A lithium cell, 18.4 mm in diameter, 69 long and 38 g, lies on its side in a robot vacuum. A rigid strap over its middle fixes its height, with its lowest line 1.3 mm above the plastic floor. We need something in that gap that keeps the cell up against the strap, so that it neither rattles nor knocks in the parcel.

Room on the floor, centred under the strap: 50 along the cell, between two cradle ribs, and 21 across, between two screw posts. The line worker puts the piece in before the cell and must not have to hold it there. It sits dry and indoors, warms a little while charging, and stays squeezed for the robot's whole life. 200,000 a year.

The gap is 1.3, so the pad has to start thicker and push back. Foam 2 mm thick is squeezed by 0.7, or 35%: enough to take up scatter in the cell and the mouldings, and soft enough to close under the strap's screws.

The cell is round, so it touches only a band. It comes within 2 mm of the floor for 3.5 to each side of its lowest line, a band 7 wide. A pad 10 wide covers that with 1.5 over on each side for careless placing. It is 30 long, so it holds the cell level on both sides of the strap and stays well clear of the ribs.

Self-adhesive foam stays where the worker puts it, with no wet glue. It is die cut from sheet as a plain rectangle, with 1 mm corners that are less likely to lift.

Foam slowly takes a set. How much push is left after years is to be tested.

CAD program (FreeCAD, mm):

```python
"""Cell pad."""

import FreeCAD as App
import Part
from FreeCAD import Vector

CELL_PAD = (10, 30, 2)


def flat_pad(w, h, t, r):
    """A plate with round corners."""
    box = Part.makeBox(w, h, t, Vector(-w / 2, -h / 2, 0))
    corners = [e for e in box.Edges if abs(e.BoundBox.ZLength - t) < 0.01]
    return box.makeFillet(r, corners)


result = flat_pad(*CELL_PAD, 1)
Part.show(result)
```
